The tilting head of a robot wrist swings ±130° between two cheeks and carries the reducer that rolls the torch. A mitre pair inside it turns the drive forward.

Datum: the wrist centre; x forward, y along the tilt axis.
- Cheeks: 56 mm apart, up to 45 mm from the tilt axis
- Tilt reducer's output: face at y = 23, 44 mm pilot, eight M4 threads on a 36 mm circle
- Trunnion ring opposite: 49 mm across, face at y = −17, four M3 screws on a 42 mm circle
- Roll reducer: 70 mm flange seated at x = 82, six M3 screws on a 63 mm circle
- Front cap: face at x = 88, eight M3 screws on a 78 mm circle
- Pinion bearing: 30 mm across, its rear face at x = 25 with a 0.5 mm shim behind
- Gears: about 27 mm across, in 20 ml of oil that can be changed
- Zero gauge: reads a notch at x = 58, y = 31.5
- Torque: 37 N·m in tilt, 23 N·m in roll
- 600 a year

The body has to be narrow at the tilt axis and round at the front. A356 cast in sand gives that change of shape directly, and T6 treatment gives it strength. It is cast on its side with both bores cored, then milled on five sides.

The side faces are 54 mm apart, which leaves 1 mm to each cheek. Toward the front the body grows to 88 mm, enough for the cap's screw circle.

A 34 mm gear room enters from the trunnion side and stops at y = 19. That leaves a 4 mm web against the tilt reducer. Its eight screws are fitted from inside, down 8 mm ways, because no tool fits between head and cheek.

The pinion's bore is 30.02 mm, so bearing and shim slide in from the front. It narrows to 27.5 mm behind them to form their shoulder.

Two M10 plug holes, one at the rear and one below, lead to the gear room for filling and draining.

CAD program (FreeCAD, mm):

```python
"""Head."""

import FreeCAD as App
import Part
from FreeCAD import Vector
import math

HAND = 115
STOCK = 2
DRAFT = 1.5
LEAD_IN = 0.5
PLAY = 0.04
SLIP = 0.02
PITCH = {3: 0.5, 10: 1.5}
CLEAR = {4: 4.5}
SHIM = 0.5  # shims come in steps of 0.05 up to 1; the middle one is drawn
GAUGE_PIN = 16
GAUGE_GAP = 0.5
NOTCH_DEPTH = 1.5
GAUGE_REACH = GAUGE_PIN + GAUGE_GAP
BEARING_6200_D = 30  # ISO 15
PILOT = 4
MITRE_BACK = 25
HAND_GEAR = {"flange_d": 70, "flange": 5, "pcd": 63, "screws": 6, "screw": 3, "output": 44, "out_pcd": 36}
HAND_GEAR_SEAT = 17
FORK_SIDE = 48
HEAD_PLUG_R = 44
A5_GAUGE_R = 58
HEAD_ROWS = [(-48, 26, 48, 5), (8, 26, 47, 5), (30, 26, 41, 4.5), (48, 26, 37, 3.4), (62, 29, 39, 2.4), (74, 37, 42, 2), (84, 43, 44, 2), (96, 44, 44, 2)]
HEAD_SIDE = 27
HEAD_END = 88
HEAD_ROOM = 34
CAP_PCD = 78
TILT_FACE = 23
TRUNNION = 49
TRUNNION_Y = 17
CARTRIDGE_PCD = 42
FLANGE_T = 15


def under(z):
    return App.Placement(Vector(0, 0, z), App.Rotation(Vector(1, 0, 0), 180))


def near(y, x=0, z=0):
    return App.Placement(Vector(x, y, z), App.Rotation(Vector(1, 0, 0), 90))


def far(y, x=0, z=0):
    return App.Placement(Vector(x, y, z), App.Rotation(Vector(1, 0, 0), -90))


def front(x):
    return App.Placement(Vector(x, 0, 0), App.Rotation(Vector(1, 1, 1), 120))


def rear(x):
    return App.Placement(Vector(x, 0, 0), App.Rotation(Vector(0, 1, 0), -90))


def polar(r, angle):
    return r * math.cos(math.radians(angle)), r * math.sin(math.radians(angle))


def circle(pcd, count):
    """Points on a pitch circle; they straddle the x axis."""
    return [polar(pcd / 2, 180 / count + 360 * k / count) for k in range(count)]


def turned(profile, on, at=((0, 0),)):
    """Solids of revolution through corners (diameter, z), one at each point."""
    points = [Vector(d / 2, 0, z) for d, z in profile]
    solid = Part.Face(Part.makePolygon(points + points[:1])).revolve(Vector(0, 0, 0), Vector(0, 0, 1), 360)
    return [solid.transformed((on * App.Placement(Vector(x, y, 0), App.Rotation())).toMatrix()) for x, y in at]


def boss(d, z0, z1, on, draft=DRAFT):
    """A round boss with draft, d across at its free end z1."""
    return turned([(0, z0), (d + 2 * math.tan(math.radians(draft)) * (z1 - z0), z0), (d, z1), (0, z1)], on)


def point_of(d):
    return d / 2 * math.tan(math.radians(20))


def seat(on, d, depth, over=0, fit=False, at=((0, 0),)):
    mouth = [(d, -LEAD_IN), (d + 2 * LEAD_IN, 0)] if fit else [(d, over)]
    return turned([(0, -depth), (d, -depth), *mouth, (0, over)], on, at)


def holes(on, at, d, depth):
    return turned([(0, -depth - point_of(d)), (d, -depth), (d, 0), (0, 0)], on, at)


def taps(on, at, d, depth):
    core, deep = d - PITCH[d], depth + 2 * PITCH[d]
    return turned([(0, -deep - point_of(core)), (core, -deep), (core, -depth), (d, -depth), (d, 0), (0, 0)], on, at)


def notch(on, length):
    wires = []
    for r in (PLAY, NOTCH_DEPTH + GAUGE_GAP):
        x, z = length / 2, r - NOTCH_DEPTH
        a, b, c, d = Vector(x, -r, z), Vector(x, r, z), Vector(-x, r, z), Vector(-x, -r, z)
        wires.append(Part.Wire([
            Part.Arc(a, Vector(x + r, 0, z), b).toShape(),
            Part.LineSegment(b, c).toShape(),
            Part.Arc(c, Vector(-x - r, 0, z), d).toShape(),
            Part.LineSegment(d, a).toShape(),
        ]))
    return [Part.makeLoft(wires, True, True).transformed(on.toMatrix())]


def spline(points, start, end):
    """A cubic spline through points at parameters 0, 1, 2..., with these end tangents."""
    last = len(points) - 1
    weights, sums = [0], [start]
    for i in range(1, last):
        w = 1 / (4 - weights[-1])
        sums.append(((points[i + 1] - points[i - 1]) * 3 - sums[-1]) * w)
        weights.append(w)
    slopes = [end]
    for i in range(last - 1, -1, -1):
        slopes = [sums[i] - slopes[0] * weights[i]] + slopes
    poles = [points[0], points[0] + start * (1 / 3)]
    for i in range(1, last):
        poles.append(points[i] * 2 - points[i + 1] + (slopes[i] * 2 + slopes[i + 1]) * (1 / 3))
    poles += [points[-1] - end * (1 / 3), points[-1]]
    curve = Part.BSplineCurve()
    curve.buildFromPolesMultsKnots(poles, [4] + [1] * (last - 1) + [4], [float(k) for k in range(last + 1)], False, 3)
    return curve.toShape()


def cross_section(x, half, high, n, slope):
    """The outline across X at x: half to each side in Y, high up and down in Z. n: 2 an ellipse, 3 full, 6 nearly square. Both halves lean in from y = 0 by slope, the draft."""
    edges = []
    lean = min(slope * half, 0.6 * high)
    for side in (-1, 1):
        fine = []
        for k in range(401):
            t = k * math.pi / 400
            r = abs(math.sin(t)) ** (2 / n) if 0 < k < 400 else 0
            z = (high - lean * r) * math.copysign(abs(math.cos(t)) ** (2 / n), math.cos(t))
            fine.append(Vector(x, side * half * r, z))
        run = [0]
        for a, b in zip(fine, fine[1:]):
            run.append(run[-1] + (b - a).Length)
        points, i = [fine[0]], 0
        for k in range(1, 12):
            s = run[-1] * k / 12
            while run[i + 1] <= s:
                i += 1
            points.append(fine[i] + (fine[i + 1] - fine[i]) * ((s - run[i]) / (run[i + 1] - run[i])))
        points.append(fine[-1])
        size = run[-1] / 12 / math.hypot(half, lean)
        edges.append(spline(points, Vector(0, side * half, -lean) * size, Vector(0, -side * half, -lean) * size))
    return Part.Wire(edges)


def rounded(row, depth):
    """Rows that close the end over depth: a barrel about Y, which narrows at its tip, for draft."""
    x, half, high, n = row
    return [(x + depth * (1 - math.sqrt(1 - f * f)), half * (1 - (1 - f) ** 4 * 1.3), high * f, n)
            for f in (0.12, 0.2, 0.3, 0.4, 0.5, 0.6, 0.7, 0.8, 0.87, 0.93, 0.97, 0.99, 1)]


def even(rows, count=20):
    """Rows at even steps, on curves that pass through the given ones and never overshoot them: a loft through uneven sections bulges."""
    steps = [math.hypot(b[0] - a[0], max(abs(b[1] - a[1]), abs(b[2] - a[2]))) for a, b in zip(rows, rows[1:])]
    rates = [[(v - u) / h for u, v in zip(a, b)] for a, b, h in zip(rows, rows[1:], steps)]
    slopes = [rates[0], *([2 * p * q / (p + q) if p * q > 0 else 0 for p, q in zip(a, b)] for a, b in zip(rates, rates[1:])), rates[-1]]
    out = []
    for i in range(count):
        s, k = i * sum(steps) / (count - 1), 0
        while k < len(steps) - 1 and s > steps[k]:
            s, k = s - steps[k], k + 1
        t, h = s / steps[k], steps[k]
        out.append([(1 + 2 * t) * (1 - t) ** 2 * a + t * (1 - t) ** 2 * h * p + t * t * (3 - 2 * t) * b + t * t * (t - 1) * h * q
                    for a, b, p, q in zip(rows[k], rows[k + 1], slopes[k], slopes[k + 1])])
    return out


def body(rows):
    """A smooth solid along X through rows (x, half, high, n)."""
    sections = []
    for k, row in enumerate(rows):
        a, b = rows[max(k - 1, 0)], rows[min(k + 1, len(rows) - 1)]
        steep = min(math.hypot(1, abs(b[2] - a[2]) / (b[0] - a[0])), 4)
        sections.append(cross_section(*row, math.tan(math.radians(DRAFT)) * steep))
    return Part.makeLoft(sections, True, False, False, 8)


CARTRIDGE_SCREWS = circle(CARTRIDGE_PCD, 4)
OUTPUT_SCREWS = [polar(HAND_GEAR["out_pcd"] / 2, a + b) for a in (90, 180, 270, 0) for b in (-15, 15)]
A6_FACE = HAND - FLANGE_T + PILOT
A6_SEAT = A6_FACE - HAND_GEAR_SEAT - HAND_GEAR["flange"]
A5_NOTCH = far(FORK_SIDE - GAUGE_REACH, A5_GAUGE_R)

HEAD_CUTS = [
    # cap face
    Part.makeBox(10, 100, 100, Vector(HEAD_END, -50, -50)),
    # A6 reducer seat
    *seat(front(HEAD_END), HAND_GEAR["flange_d"], HEAD_END - A6_SEAT, fit=True),
    # pinion bearing seat
    *seat(front(A6_SEAT), BEARING_6200_D + SLIP, A6_SEAT - MITRE_BACK + SHIM, fit=True),
    # passage for the pinion
    *seat(front(MITRE_BACK), 27.5, 16),
    # A6 reducer screws
    *taps(front(A6_SEAT), circle(HAND_GEAR["pcd"], HAND_GEAR["screws"]), HAND_GEAR["screw"], 6),
    # cap screws
    *taps(front(HEAD_END), circle(CAP_PCD, 8), 3, 7),
    # side faces
    *seat(near(-HEAD_SIDE), 68, 0, over=4),
    *seat(far(HEAD_SIDE), 68, 0, over=4),
    # gauge land
    *seat(A5_NOTCH, 14, 0, over=4),
    # A5 gauge notch
    *notch(A5_NOTCH, 4),
    # trunnion seat
    *seat(near(-HEAD_SIDE), TRUNNION, HEAD_SIDE - TRUNNION_Y, fit=True),
    # ways for the output screws
    *seat(near(-TRUNNION_Y), 8, TRUNNION_Y + TILT_FACE - 4, at=OUTPUT_SCREWS),
    # gear room
    *seat(near(-HEAD_SIDE), HEAD_ROOM, HEAD_SIDE + TILT_FACE - 4),
    # trunnion screws
    *taps(near(-TRUNNION_Y), CARTRIDGE_SCREWS, 3, 9),
    # A5 output pilot
    *seat(far(HEAD_SIDE), HAND_GEAR["output"], HEAD_SIDE - TILT_FACE, fit=True),
    # A5 output screws
    *holes(far(TILT_FACE), OUTPUT_SCREWS, CLEAR[4], 6),
]
for on in (rear(-HEAD_PLUG_R), under(-HEAD_PLUG_R)):
    # plug seat, oil plug, oil hole
    HEAD_CUTS += seat(on, 18, 0, over=6)
    HEAD_CUTS += taps(on, [(0, 0)], 10, 11)
    HEAD_CUTS += holes(on, [(0, 0)], 6, HEAD_PLUG_R - HEAD_ROOM / 2 + 1)


def head_skin():
    skin = body(even(rounded(HEAD_ROWS[0], HEAD_ROWS[0][2]) + HEAD_ROWS[1:]))
    bosses = [b for on in (near(0), far(0)) for b in boss(60, 10, HEAD_SIDE + STOCK, on, draft=8)]
    bosses += boss(10, -10, STOCK, A5_NOTCH)
    return skin.fuse(bosses).removeSplitter()


result = head_skin().cut(HEAD_CUTS).removeSplitter()
Part.show(result)
```
